- Holds a battery pack down in its box, also when the box is tilted or carried.
- Datum: the box's lower floor and the pack's front face.
- Pack: 158 mm deep, 12.5 kg, held by two such pieces. It stands on a 2 mm pad, and its top is at 79.5 mm. A channel across the top, 25.4 mm wide and 1.5 mm deep, takes the piece. The front and rear edges of its floor have a 1 mm chamfer, which makes room for the piece's bends.
- M4 threads: one in the lower floor, 11 mm ahead of the pack; one 20 mm behind the pack, in a floor that lies 10 mm higher. The box's front wall stands 19.5 mm ahead of the pack, and its bend leaves 17.5 mm of flat floor there.
- The lid is close above, so nothing may stand out of the channel.
- Load: half the pack's weight, 61 N, in any direction.
- Dry, inside a closed box. 600 a year.

The channel in the pack decides the section: 25 mm wide and 1.5 mm thick, so that the strap lies flush with the pack's top. At 61 N strength is no issue.

I cut it from galvanised sheet and bend it four times into a bridge with two feet. Die-formed straps would need a tool, and 600 a year don't pay for one.

The inside is 158.6 mm wide, which leaves 0.3 mm at the front and rear of the pack. The strap goes on from above and still holds the pack fore and aft. The rear leg is 10 mm shorter than the front one, because its foot stands on the higher floor.

Each foot has one 4.5 mm hole and runs 6 mm past its centre. That keeps the front foot short in the narrow space ahead of the pack.

The model, in build123d:

```python
"""Pack strap. z points up and y to the rear. The box's lower floor lies at z = 44, the pack's front face at y = 243, and the strap's middle at x = 0."""

from build123d import *

M4_CLEAR = 4.5
BOX_T = 2
BOX_BOTTOM = 52
BOX_FLOOR = BOX_BOTTOM + BOX_T
WELL_BOTTOM = 42
WELL_FLOOR = WELL_BOTTOM + BOX_T
LID_GAP = 0.3
PACK = (444, 158, 77.5)  # 156 upright cells 21700 with holders, busbars and insulating boards; the lid stands 6.5 clear of it
PACK_AT = (-25, 322)
PACK_FRONT = PACK_AT[1] - PACK[1] / 2
PACK_REAR = PACK_AT[1] + PACK[1] / 2
PAD_T = 2
PACK_Z = WELL_FLOOR + PAD_T
PACK_STRAP_W, PACK_STRAP_T, PACK_STRAP_END = 25, 1.5, 6
PACK_STRAP_FEET = ((PACK_FRONT - 11, WELL_FLOOR), (PACK_REAR + 20, BOX_FLOOR))  # the rear foot stands behind the well


def bent_section(line, t, r, plane=Plane.XY):
    """Section of a bent sheet. One face runs along the line, the sheet lies on its left, and the bends have the inside radius r."""
    line = [Vector(p) for p in line]
    left = [(b - a).normalized().rotate(Axis.Z, 90) for a, b in zip(line, line[1:])]
    back = [p + (m + n) * (t / (1 + m.dot(n))) for p, m, n in zip(line, left[:1] + left, left + left[-1:])]
    with BuildSketch(plane) as section:
        Polygon(*line, *reversed(back), align=None)
        for front, behind, m, n in zip(line[1:], back[1:], left, left[1:]):
            for corner, radius in zip((behind, front) if m.cross(n).Z > 0 else (front, behind), (r, r + t)):
                fillet(section.vertices().sort_by_distance(corner)[0], radius)
    return section.sketch


(front_y, low), (rear_y, high) = PACK_STRAP_FEET
front, rear, top = PACK_FRONT - LID_GAP, PACK_REAR + LID_GAP, PACK_Z + PACK[2] - PACK_STRAP_T
line = [(front_y - PACK_STRAP_END, low), (front, low), (front, top), (rear, top), (rear, high), (rear_y + PACK_STRAP_END, high)]
with BuildPart() as strap:
    extrude(bent_section(line, PACK_STRAP_T, PACK_STRAP_T, Plane.YZ), PACK_STRAP_W / 2, both=True)
    with Locations(*[(0, y, z + PACK_STRAP_T) for y, z in PACK_STRAP_FEET]):
        Hole(M4_CLEAR / 2, PACK_STRAP_T)

result = strap.part
```
